Design the moving middle member of a three-member ball slide for a server chassis. Depths are from the back of the fixed outer member, lengths from its front end with the slide shut.
- Outer balls, 4.5 mm: 17.8 off centre, 5.95 deep. Inner balls, same size: 12.88 off centre, 8.85 deep.
- Screw collars, 5.2 across, stand 2.5 deep on the centre line. The chassis wall is at 12.7.
- When shut, its rear end meets a bumper at 587.
- It goes in from the front, past two ball strips already in place (16.55 to 18.75 off centre). After 266 mm of travel it must catch their rear ends, then 306 behind the outer member's front, with 125 N on each.
- A sheet-metal ball cage, its floor 4.7 to 5.2 deep, must not pass 439 toward the rear.
- A plastic guide has two 4.3 mm pegs at 4.5 and 14, headed flush behind.
- Holes in the outer member's back, on the centre line at 37, 156, 252, 378 and 505, are reached through this member.
- Bending: 47 Nm in the plane of its height.
- 40,000 a year.

The two ball rows lie on opposite sides of each leg, so I give the leg an S shape. One 1.2 mm strip then forms both raceways, each of 2.3 mm radius. It is DC01 strip, pierced, roll-formed, cut to length and zinc plated.

The section modulus is about 485 mm³, so 47 Nm gives 97 MPa, below the 140 I allow for this steel.

Beside the centre the floor lies 2.1 mm deep, which would hit the collars. I raise the central 13 mm to 3.15, and that clears them by 0.65.

The catch for the strips can't exist before assembly, because the member has to pass them. Two lugs, 2.5 mm wide, are therefore staked out of the lips at the rear once it is in. They overlap the strips by 1.5 mm.

A bridge pressed 1.4 mm up from the floor at 439 stops the cage. The peg holes are 4.5 mm, countersunk to 6.1 at the back for flush heads. Five slots run along the floor.

The model, in FreeCAD:

```python
"""Middle member.

x runs back from its front end. z = 0 is the underside of its raised centre, which lies 3.15 deep in the slide.
"""

from math import copysign, cos, radians, sin
import FreeCAD as App
import Part
from FreeCAD import Vector

HEIGHT = 42.5
DEEP = 12.7
T, R = 1.2, 0.6  # strip and its tightest inside radius
BALL, RACE, LIP = 4.5, 2.3, 1.3  # ball, radius of a raceway, flat beyond it
FLANK = 30
RIB, JOGGLE = 13, 45  # the middle member's raised centre clears the screws
flank = radians(FLANK)
joggle = radians(JOGGLE)
TIGHT, EASY, ROUND = R + T / 2, T + T / 2, RACE + T / 2  # radii in the middle of the strip
ROOT_Y, ROOT_Z = (TIGHT + ROUND) * cos(flank), TIGHT + (TIGHT + ROUND) * sin(flank)
SEAT = RACE - BALL / 2  # the balls touch the bare raceways, and the zinc preloads them; they are graded to suit each lot
OUTER_ROW_Y = HEIGHT / 2 - T - RACE + SEAT
INNER_ROW_Y = OUTER_ROW_Y + 2 * SEAT - 2 * ROUND * cos(flank)
INNER_ROW_Z = DEEP - T / 2 - ROOT_Z
OUTER_ROW_Z = INNER_ROW_Z - 2 * ROUND * sin(flank)
RIB_Z = OUTER_ROW_Z - ROOT_Z - T / 2 + 2 * EASY * (1 - cos(joggle))
MIDDLE_WEB = OUTER_ROW_Y + SEAT - ROOT_Y - RIB / 2 - 2 * EASY * sin(joggle)
CORNER_RUN = [(90 + FLANK, R)]
MIDDLE_RUN = [RIB / 2, (-JOGGLE, T), (JOGGLE, T), MIDDLE_WEB, *CORNER_RUN, (-2 * FLANK, RACE), (2 * FLANK, RACE), LIP]
MIDDLE_TRAVEL = 266
STOP_L = 8
TAB_X = 591
BUMPER_D = 9.2
BUMPER_X = TAB_X + T / 2
RETAINER_L = 298
RETAINER_X = STOP_L + MIDDLE_TRAVEL / 2
INNER_BALLS, INNER_PITCH = 20, 12.5
CAGE_X = 189
CAGE_L = INNER_BALLS * INNER_PITCH
MIDDLE_L = BUMPER_X - BUMPER_D / 2
ACCESS, ACCESS_L, ACCESS_W = [37, 156, 252, 378, 505], 22, 8
LUG_D, LUG_IN, LUG_OUT, LUG_NOTCH = 2.5, 1.5, 5.2, 8.5  # staked from the lip into both ball tracks
LUG_X = RETAINER_X + RETAINER_L + MIDDLE_TRAVEL / 2 + LUG_D / 2
BRIDGE_X, BRIDGE_L, BRIDGE_W, BRIDGE_H = CAGE_X + CAGE_L, 7.8, 4, 1.4  # sets the cage to its place as the slide shuts
PEGS = [4.5, 14]
PEG_HOLE = 4.5
PEG_HEAD = 6.1


def section(run, t=T):
    """The +y half of a symmetric strip of thickness t, with the underside of its middle at z = 0."""
    # the middle and the end of every step along the centre of the strip: y, z, heading
    stations = [(0, t / 2, 0)]
    for step in run:
        y, z, way = stations[-1]
        for part in (0.5, 1):
            if isinstance(step, tuple):
                radius = copysign(step[1] + t / 2, step[0])
                to = way + part * radians(step[0])
                stations.append((y + radius * (sin(to) - sin(way)), z + radius * (cos(way) - cos(to)), to))
            else:
                stations.append((y + part * step * cos(way), z + part * step * sin(way), way))

    upper = [Vector(0, y - t / 2 * sin(way), z + t / 2 * cos(way)) for y, z, way in stations]
    lower = [Vector(0, y + t / 2 * sin(way), z - t / 2 * cos(way)) for y, z, way in stations]

    strip = []
    for i, step in enumerate(run):
        if isinstance(step, tuple):
            strip.append(Part.Arc(upper[2 * i], upper[2 * i + 1], upper[2 * i + 2]))
        else:
            strip.append(Part.LineSegment(upper[2 * i], upper[2 * i + 2]))
    strip.append(Part.LineSegment(upper[-1], lower[-1]))
    for i, step in reversed(list(enumerate(run))):
        if isinstance(step, tuple):
            strip.append(Part.Arc(lower[2 * i + 2], lower[2 * i + 1], lower[2 * i]))
        else:
            strip.append(Part.LineSegment(lower[2 * i + 2], lower[2 * i]))
    strip.append(Part.LineSegment(lower[0], upper[0]))
    return Part.Face(Part.Wire([edge.toShape() for edge in strip]))


def slot(x, length, width, height):
    """A slot along x, centred on the axis at x and standing on z = 0."""
    r = width / 2
    a, b = x - length / 2 + r, x + length / 2 - r
    outline = [
        Part.LineSegment(Vector(a, -r, 0), Vector(b, -r, 0)),
        Part.Arc(Vector(b, -r, 0), Vector(b + r, 0, 0), Vector(b, r, 0)),
        Part.LineSegment(Vector(b, r, 0), Vector(a, r, 0)),
        Part.Arc(Vector(a, r, 0), Vector(a - r, 0, 0), Vector(a, -r, 0)),
    ]
    return Part.Face(Part.Wire([edge.toShape() for edge in outline])).extrude(Vector(0, 0, height))


staked = True

half = section(MIDDLE_RUN).extrude(Vector(MIDDLE_L, 0, 0))
middle = half.fuse(half.mirror(Vector(0, 0, 0), Vector(0, 1, 0))).removeSplitter()
for x in ACCESS:
    middle = middle.cut(slot(x, ACCESS_L, ACCESS_W, T))

# countersunk from below
for x in PEGS:
    middle = middle.cut(Part.makeCylinder(PEG_HOLE / 2, 2 * T, Vector(x, 0, 0)))
    middle = middle.cut(Part.makeCone(PEG_HEAD / 2, 0, PEG_HEAD / 2, Vector(x, 0, 0)))

middle = middle.cut(Part.makeBox(BRIDGE_W, BRIDGE_L, T, Vector(BRIDGE_X, -BRIDGE_L / 2, 0)))
foot, crown = BRIDGE_L / 2, BRIDGE_L / 2 - BRIDGE_H
bridge = Part.Face(Part.makePolygon([
    Vector(BRIDGE_X, y, z)
    for y, z in [
        (-foot, 0), (-crown, BRIDGE_H), (crown, BRIDGE_H), (foot, 0),
        (foot, T), (crown, BRIDGE_H + T), (-crown, BRIDGE_H + T), (-foot, T),
        (-foot, 0),
    ]
])).extrude(Vector(BRIDGE_W, 0, 0))
middle = middle.fuse(bridge)

if staked:
    for side in (1, -1):
        lug = Part.makeCylinder(
            LUG_D / 2,
            LUG_OUT - LUG_IN,
            Vector(LUG_X, side * (INNER_ROW_Y + LUG_IN), INNER_ROW_Z - RIB_Z),
            Vector(0, side, 0),
        )
        notch = Part.makeBox(
            LUG_NOTCH,
            BALL,
            BALL,
            Vector(
                LUG_X - LUG_NOTCH / 2,
                side * (INNER_ROW_Y + RACE) - BALL / 2,
                INNER_ROW_Z - RIB_Z + LUG_D / 2 + R / 2,
            ),
        )
        middle = middle.fuse(lug).cut(notch)

result = middle.removeSplitter()
Part.show(result)
```
